A robot's counterbalance cylinder rocks on a single bearing, which is held from one side only. Your part joins that bearing to the robot's cast iron column.

Datum: the machined face on the column. Into it runs a 60 mm bore, 70 deep. The bearing is 50 × 80 × 40, and its middle must stand 44 mm out from the face. Its inner ring must be clamped endways, and the cylinder has to come off for repair.

The cylinder pulls across the axis with 35 kN in normal work, and with 74 kN at the pressure that bursts its safety disc. It rocks slowly with every move. Yearly need: 400.

This is a cantilever, so the bending at the column's face decides it. At 74 kN the moment there is 74,000 × 44 = 3.26 million N mm, and a 60 mm section (21,200 mm³) sees 154 MPa. At the step to the bearing seat, 50 mm across, it is 74,000 × 20 / 12,270 = 121 MPa. Tempered 42CrMo4 bears both with a wide margin.

The pin is turned from bar and ground on both seats. The inner end is 60.09 mm across and 66 long, a press fit that stays in the column for good. A 64 mm collar, 24 mm long, stops against the face and puts the bearing's middle at 44.

The bearing seat is 39.7 mm long, 0.3 less than the bearing. A retainer on the M12 thread in the pin's end therefore clamps the inner ring against the collar, and one screw frees this end of the cylinder. Charged, the cylinder pulls with 25 kN even at its shortest, so its pressure must be let off before that screw is touched.

A seat of plain 50.00 mm would be too thick for the ring to slide off. A standard bearing's bore is 49.988 to 50.000, so the ring could sit up to 0.012 tight and need a puller. The seat is therefore ground to 50 f6, 49.959 to 49.975 mm, which leaves the ring at least 0.013 of play. The program draws the middle of that, 49.967.

CAD program (FreeCAD, mm):

```python
"""Pivot pin."""

import math
import FreeCAD as App
import Part
from FreeCAD import Vector

PITCH = {3: 0.5, 4: 0.7, 5: 0.8, 6: 1, 8: 1.25, 10: 1.5, 12: 1.75, 14: 1.5, 16: 2, 18: 1.5, 20: 2.5, 24: 3, 25: 1.5, 36: 2}

PIVOT_BORE_Z = 222
PIVOT_BORE_D = 60
BALANCE_Z = 266
PIVOT_BEARING = (50, 80, 40)


def stepped(z, *steps, chamfers=(0.5, 0.5)):
    """A profile from z through steps (diameter, length), with a chamfer at each end; negative in a bore."""
    points = []
    for d, length in steps:
        points += [(d / 2, z), (d / 2, z + length)]
        z += length
    (r0, z0), (r1, z1), (c0, c1) = points[0], points[-1], chamfers
    return [(r0 - c0, z0), (r0, z0 + abs(c0)), *points[1:-1], (r1, z1 - abs(c1)), (r1 - c1, z1)]


PRESS = 0.09
SLIDE = 0.033  # the bearing's seat is this much under 50, the middle of f6, so that the ring slides off
PIVOT_COLLAR = BALANCE_Z - PIVOT_BEARING[2] / 2 - PIVOT_BORE_Z
PIVOT_PIN = stepped(-66, (PIVOT_BORE_D + PRESS, 66), (64, PIVOT_COLLAR), (PIVOT_BEARING[0] - SLIDE, PIVOT_BEARING[2] - 0.3), chamfers=(1, 1))
PIVOT_SCREW = (12, 30)  # diameter, depth


def turned(profile):
    """A body of revolution from corners (radius, z)."""
    points = [Vector(r, 0, z) for r, z in profile]
    face = Part.Face(Part.makePolygon(points + points[:1]))
    return face.revolve(Vector(0, 0, 0), Vector(0, 0, 1), 360)


def drill_depth(d, deep):
    return deep + 2 * PITCH[d]


def tapped(d, deep):
    """Blind threads, with the tap drill's run-out and point."""
    r, end = (d - PITCH[d]) / 2, drill_depth(d, deep)
    return turned([(0, 0), (d / 2, 0), (d / 2, -deep), (r, -deep), (r, -end), (0, -end - r * math.tan(math.radians(20)))])


top = PIVOT_PIN[-1][1]
pin = turned(PIVOT_PIN + [(0, top), (0, PIVOT_PIN[0][1])])
screw = tapped(*PIVOT_SCREW).translated(Vector(0, 0, top))

result = pin.cut(screw)
Part.show(result)
```
